A drone steers with two fins that turn as a whole. Design the shaft that carries one fin; we need 60 a year.

Distances run outward from the centre of the tail.
- A propeller shaft's bearing, 32 mm across, is drawn through the centre, so stay outside 16 mm.
- A lever sits at 19 to 27 mm. A 3 mm spring pin through its hub and the shaft, at 23 mm, drives the fin and keeps it from sliding out.
- Two dry bushes of 10 mm bore, at 27.3 to 39.3 mm and at 76 to 88 mm.
- The hollow fin starts at 89 mm and ends at 555 mm. It is 17 mm thick at its root and 11 mm at its tip, and is bonded to the shaft.

The air pushes the fin sideways with 47 N at 315 mm. The servo turns it ±25 degrees with up to 2 N m. Expect rain and dust.

The shaft is worst loaded at the outer bush's edge, where 47 N on 227 mm gives 10.7 N m. A 7075-T6 tube of 10 mm outside and 6.5 mm bore sees 134 MPa there. A solid bar would be only about a fifth stronger and weigh 53 g instead of 30 g, far aft where weight is unwelcome.

It runs from 17 to 260 mm, so it is 243 mm long. That puts 171 mm inside the fin, enough to spread the bending into a thin printed or moulded wall.

The tube is faced and chamfered, then ground to 9.96 mm, because dry bushes need a smooth surface and a small, even clearance. Anodising protects it.

The pin's hole is 3 mm and lies 6 mm from the inner end. It is inboard of both bushes, so it sees no bending from the fin, only the servo's torque: about 47 MPa on the hole's walls at 2 N m.

CAD program (build123d, mm):

```python
"""Fin shaft. z runs outward from its inner end, which lies 17 mm from the centre of the tail."""

from build123d import *

ABOVE = (Align.CENTER, Align.CENTER, Align.MIN)
ARM_FACE = 13
LEVER_T = 8
LEVER_PIN_D = 3
FIN_SHAFT_D = 10
FIN_SHAFT_BORE = 6.5
FIN_SHAFT_FROM = 17
FIN_SHAFT_TO = 260
FIN_SERVO_R = 32
FIN_PIN_Z = FIN_SERVO_R - ARM_FACE + LEVER_T / 2 - FIN_SHAFT_FROM

with BuildPart() as shaft:
    Cylinder(FIN_SHAFT_D / 2 - 0.02, FIN_SHAFT_TO - FIN_SHAFT_FROM, align=ABOVE)
    chamfer(shaft.edges().filter_by(GeomType.CIRCLE), 0.5)
    Hole(FIN_SHAFT_BORE / 2)
    with Locations(Location((0, 0, FIN_PIN_Z), (0, 90, 0))):
        Hole(LEVER_PIN_D / 2)  # the lever's pin turns the fin and keeps it in

result = shaft.part
```
